The flight electronics of a drone should go into its nose as one flat layer, on a tray that can be unscrewed whole.

- Support: four plastic bosses at the corners of a 160 × 66 mm rectangle, for 2.9 mm tapping screws from above.
- Units, held by foam tape, with positions from the rectangle's middle: flight controller 72 × 50 mm at the centre; two radio boxes 36 × 58 mm at x ±58; two power modules 36 × 12 mm at x ±20, y −31.5. Together they weigh about 210 g.
- Landings of 2 g. In flight the two-bladed rotors, at 1100 rpm with the tank empty to 2400 at full thrust, shake the frame at 37 to 80 Hz.
- The flight controller holds the gyroscopes, so its base must stay flat. It also holds a compass, so nothing magnetic.
- Inside a sealed bay, but condensation is possible.
- 300 a year; a tool for it would not pay.

Nothing here asks for a bend or a rib. A flat 5052-H32 sheet, cut by laser, tumbled and anodised, needs no tool and is not magnetic.

The outline is 170 × 76 mm. That puts the edge 5 mm from each screw's middle, with 3.4 mm of metal outside its hole, and just covers the power modules, whose outer edges lie 37.5 mm from the middle. The corners have R4. Four 3.2 mm holes let the 2.9 mm screws pass with a little play for the moulded bosses.

At 3 mm thick the plate weighs about 104 g, and screws 9.5 mm long go 6.5 mm into the bosses. At 2 g the units press with 4 N. Over the 160 mm span that is 4 × 160 / 8 = 80 N·mm, or 0.7 MPa. The plate sags by 5 × 4 × 160³ / (384 × 70 000 × 171) = 0.02 mm, so it stays flat.

It is the rotors' shaking that sets the thickness. A 1.52 mm sheet would carry the units, but its stiffness is only about 18 500 N/m, and 0.146 kg of plate and units would swing with its middle, so it would ring at √(18 500 / 0.146) / 2π = 57 Hz. That lies within the blades' 37 to 80 Hz, right under the gyroscopes. The 3 mm sheet, with 142 000 N/m and 0.173 kg, rings at √(142 000 / 0.173) / 2π = 144 Hz.

That counts on firm bosses, and they stand on a plastic floor only 2.5 mm thick. Its designer is asked for ribs that give each boss at least 60 N/mm. The whole tray, 0.314 kg on four bosses, then swings on them at √(240 000 / 0.314) / 2π = 139 Hz. Floor and plate together come to 1 / √(1 / 144² + 1 / 139²) = 100 Hz, still clear of the blades' 80.

There are no holes for the units themselves, since tape holds them, and a later unit of another size can go on the same plate.

The model, in CadQuery:

```python
"""Avionics plate."""

import cadquery as cq

BOARD_CORNER = 4
BOARD_SCREW = 5
AVIONICS_SIZE = (170, 76)
AVIONICS_T = 3  # keeps the loaded plate's ringing above the blades' 37 to 80 Hz

size = AVIONICS_SIZE
thickness = AVIONICS_T

result = (
    cq.Workplane("XY")
    .box(*size, thickness, centered=(True, True, False))
    .edges("|Z")
    .fillet(BOARD_CORNER)
    .faces(">Z")
    .workplane(origin=(0, 0, thickness))
    .rarray(size[0] - 2 * BOARD_SCREW, size[1] - 2 * BOARD_SCREW, 2, 2)
    .hole(3.2)
)
```
